Design the floor of a delivery drone's body, which ties four arm roots together and carries legs and electronics. Measured from its centre, with the arms on the diagonals, each arm root offers M3 threads 121 and 152 mm out, 16 mm to either side of the arm, and a key screw at 136.5 mm; at full thrust it pulls outward along the plate with 1.4 kN. M3 spacers stand at (±119, ±52), (±61, ±125.5) and (±71, ±20) mm, a power board's spacers 38 mm out on both axes, and a camera bracket's screws at (±9, 112). Each leg's socket hangs under the plate on three of these screws: two of an arm root's, at (±97, ±74) and (±119, ±96), and the spacer's at (±119, ±52). Four walls 1.5 mm thick, their inner faces 122.5 mm out, each bring two 20 mm tabs at ±25 mm. Two M12 cable glands sit at (-8, ±13), and three small leads and a breather need 6 mm holes. The skirt round it leaves 133 mm to the flats and 164 mm to the corners. Every gram counts, we cannot cut carbon, and 300 are needed a year.

The 1.4 kN pull at each arm root decides the sheet. Four M3 screws share it, 350 N each, and in 1.5 mm sheet, of which the broken edges leave 0.9 mm to bear on, that is 350 / (3 x 0.9) = 130 MPa at the hole. 7075 aluminium takes this with ample reserve. The plate weighs about 270 g, and 2 mm sheet would add 90 g for strength that is not needed.

Every hole and slot goes straight through, so a laser cuts the whole part from flat sheet without tooling. It leaves the edges sharp, and hands and the leads' grommets meet them, so they are then broken by 0.3 mm on both faces, holes and slots included. The outline is a square of 260 mm with its corners cut off 159.5 mm from the centre, which stays clear of the skirt all round.

The walls' slots are 1.75 mm wide for 1.5 mm tabs. Their round ends lie beyond the tabs' 20 mm, so the tabs' square corners do not foul them. Screw holes are 3.2 mm, which lets parts with several screws find their places. The gland holes are 12.2 mm.

CAD program (CadQuery, mm):

```python
"""Lower plate."""

import math
import cadquery as cq

ARM_ANGLES = (225, 315, 45, 135)
CLEAR_M3 = 3.2
PLATE_T = 1.5
EDGE_BREAK = 0.3  # on both faces, since hands and the leads' grommets meet the cut edges
PLATE_HALF, PLATE_CORNER, PLATE_R = 130, 159.5, 12
WALL_AT = 122.5
TAB_L = 20
TAB_AT = 25
TAB_PLAY = 0.25
ROOT_R = 136.5
FOOT_X = 15.5
FOOT_Y = 16
BRIDGE_SCREW = (71, 20)
BRIDGE_SCREWS = [(sx * BRIDGE_SCREW[0], sy * BRIDGE_SCREW[1]) for sx in (-1, 1) for sy in (-1, 1)]
BOARD_HOLE_R = 38
BOARD_HOLES = [(BOARD_HOLE_R, 0), (0, BOARD_HOLE_R), (-BOARD_HOLE_R, 0), (0, -BOARD_HOLE_R)]
MAIN_LEADS = [(-8, 13), (-8, -13)]
GLAND_HOLE = 12.2
SERVO_LEAD, CAMERA_LEAD, LAMP_LEAD, BREATHER_AT, LEAD_HOLE = (96, 36), (-34, 104), (0, -96), (-92, 0), 6
CAMERA_Y = 112
BRACKET_HOLE_X = 9
CANOPY_SCREWS = [(x, y) for x in (-61, 61) for y in (-125.5, 125.5)]
LEG_Y = (ROOT_R - FOOT_X - FOOT_Y) / math.sqrt(2)
OUTER_FOOT_Y, OUTER_FOOT_X = (ROOT_R + FOOT_X - FOOT_Y) / math.sqrt(2), (ROOT_R + FOOT_X + FOOT_Y) / math.sqrt(2)
SPACERS = [(sx * OUTER_FOOT_X, sy * (2 * LEG_Y - OUTER_FOOT_Y)) for sx in (-1, 1) for sy in (-1, 1)]


def polar(r, angle):
    return r * math.cos(math.radians(angle)), r * math.sin(math.radians(angle))


def on_arms(*spots):
    """Places on the plate, each given along and across an arm, for all four arms."""
    return [(polar(r, a)[0] - polar(t, a)[1], polar(r, a)[1] + polar(t, a)[0]) for a in ARM_ANGLES for r, t in spots]


def octagon(half, corner, r):
    """A square whose corners are cut square to the diagonals, at that distance from the middle."""
    cut = corner * math.sqrt(2) - half
    points = [(half, cut), (cut, half), (-cut, half), (-half, cut), (-half, -cut), (-cut, -half), (cut, -half), (half, -cut)]
    return cq.Sketch().polygon(points + points[:1]).vertices().fillet(r)


CLAMP_FEET = on_arms(*((ROOT_R + sx * FOOT_X, sy * FOOT_Y) for sx in (-1, 1) for sy in (-1, 1)))
ROOT_KEYS = on_arms((ROOT_R, 0))
CAMERA_SCREWS = [(s * BRACKET_HOLE_X, CAMERA_Y) for s in (-1, 1)]
DECK_HOLES = CLAMP_FEET + SPACERS + CANOPY_SCREWS + BRIDGE_SCREWS


def deck():
    """The outline, the slots for the walls' tabs and the screw holes for arm roots and M3 spacers."""
    slot_at, slot_w = WALL_AT + PLATE_T / 2, PLATE_T + TAB_PLAY
    return (
        cq.Workplane("XY")
        .placeSketch(octagon(PLATE_HALF, PLATE_CORNER, PLATE_R))
        .extrude(PLATE_T)
        .faces(">Z")
        .workplane(origin=(0, 0, 0))
        .rarray(2 * slot_at, 2 * TAB_AT, 2, 2)
        .slot2D(TAB_L + slot_w, slot_w, 90)
        .cutThruAll()
        .rarray(2 * TAB_AT, 2 * slot_at, 2, 2)
        .slot2D(TAB_L + slot_w, slot_w)
        .cutThruAll()
        .pushPoints(DECK_HOLES)
        .hole(CLEAR_M3)
    )


plate = (
    deck()
    .pushPoints(BOARD_HOLES + CAMERA_SCREWS + ROOT_KEYS)
    .hole(CLEAR_M3)
    .pushPoints(MAIN_LEADS)
    .hole(GLAND_HOLE)
    .pushPoints([SERVO_LEAD, CAMERA_LEAD, LAMP_LEAD, BREATHER_AT])
    .hole(LEAD_HOLE)
    .faces("<Z or >Z")
    .edges()
    .chamfer(EDGE_BREAK)
)

result = plate
```
